The first gear stage of a robot's waist: an offset servo's pinion drives this wheel, which turns a hollow reducer's input. Heights are measured down from the input's flange.

- Pinion: 23 teeth, module 2, 20° pressure angle; axis 105 mm from the wheel's; its teeth reach from 3 above to 22 below the flange face
- Input shaft: pilot 74.96 mm, flange 104 mm across, six M6 threads on a 92 mm circle
- Gear room: 180 mm bore, floor 27 below the flange
- Peak torque at the wheel 82 N m, about 700 rpm, reversing every few seconds, in grease
- The following reducer divides by 36.75; play here may move the tool by 0.2 mm at most, at 2.17 m
- 100 a year

A 105 mm centre distance at module 2 leaves 82 teeth beside the pinion's 23. The wheel is 168 mm across the tips, 6 mm clear of the room's wall.

Peak torque gives 82 / 0.082 = 1,000 N at the pitch line. On a 20 mm face the root stress is about 1,000 / (20 × 2 × 0.43) = 58 MPa. Strength is easy; wear from constant reversing is the concern, so it is 16MnCr5, hobbed and case-hardened. The bore is ground afterwards, because hardening moves it and it centres the teeth.

Each gear's teeth are thinned by 0.1 mm. The 0.2 mm of play becomes 0.2 / 82 / 36.75 × 2,170 = 0.14 mm at the tool.

The 75 mm bore sits on the pilot, and six M6 screws clamp the wheel to the flange. Their heads sink into counterbores 9 mm deep, clear of the floor. The disc stays solid.

The part in build123d (millimetres):

```python
"""Waist wheel. Z runs up from its underside, where the screw heads sink in; the input's flange lies on the top face, z = 20."""

import math
from build123d import *

def polar(r, angle):
    return r * math.cos(math.radians(angle)), r * math.sin(math.radians(angle))


def ring(pcd, count, phase=0, about=(0, 0)):
    return [tuple(a + b for a, b in zip(about, polar(pcd / 2, phase + 360 * k / count))) for k in range(count)]


CLEAR = {3: 3.4, 4: 4.5, 5: 5.5, 6: 6.6, 8: 9, 10: 11, 12: 13.5, 16: 18, 20: 20.5, 22: 22.5}
SINK = {4: 8, 5: 10, 6: 11, 8: 15, 10: 18, 12: 20, 16: 26}
LEAD = 0.5
MODULE = 2
WHEEL_TEETH = 82
BACKLASH = 0.1
WHEEL_W = 20
WHEEL_BORE = 75
WHEEL_SCREWS = ring(92, 6)
WHEEL_SINK = 9
UNDER = (Align.CENTER, Align.CENTER, Align.MAX)
FLIP = Rot(180, 0, 0)


def at(points, z=0, below=False):
    """Places on a face at height z that looks up, or down."""
    return Locations(*[Pos(x, y, z) * (FLIP if below else Pos()) for x, y in points])


def bore(d, depth, lead=0):
    Cylinder(d / 2, depth, align=UNDER, mode=Mode.SUBTRACT)
    if lead:
        Cone(d / 2, d / 2 + lead, lead, align=UNDER, mode=Mode.SUBTRACT)


def counterbored(d, sink, depth):
    bore(CLEAR[d], depth)
    bore(SINK[d], sink)


def gear_outline(teeth):
    """Involute teeth, 20 degrees, the first on +X."""
    pitch, pressure = MODULE * teeth / 2, math.radians(20)
    base, root, tip = pitch * math.cos(pressure), pitch - 1.25 * MODULE, pitch + MODULE

    def half_tooth(r):
        roll = math.acos(min(1, base / r))
        return math.degrees((math.pi * MODULE / 2 - BACKLASH) / (2 * pitch) + math.tan(pressure) - pressure - math.tan(roll) + roll)

    radii, foot = [max(base, root) + (tip - max(base, root)) * k / 4 for k in range(5)], half_tooth(root)
    with BuildLine() as tooth:
        for side in (-1, 1):
            Spline(*[polar(r, side * half_tooth(r)) for r in radii])
            if base > root:
                Line(polar(root, side * foot), polar(base, side * foot))
        Line(polar(tip, -half_tooth(tip)), polar(tip, half_tooth(tip)))
        Line(polar(root, foot), polar(root, 360 / teeth - foot))
    return Face(Wire([edge.rotate(Axis.Z, 360 * k / teeth) for k in range(teeth) for edge in tooth.edges()]))


with BuildPart() as part:
    extrude(gear_outline(WHEEL_TEETH), WHEEL_W, dir=(0, 0, 1))
    with Locations(Pos(0, 0, WHEEL_W), FLIP):
        bore(WHEEL_BORE, WHEEL_W / 2, LEAD)
    with at(WHEEL_SCREWS, below=True):
        counterbored(6, WHEEL_SINK, WHEEL_W)

result = part.part
```
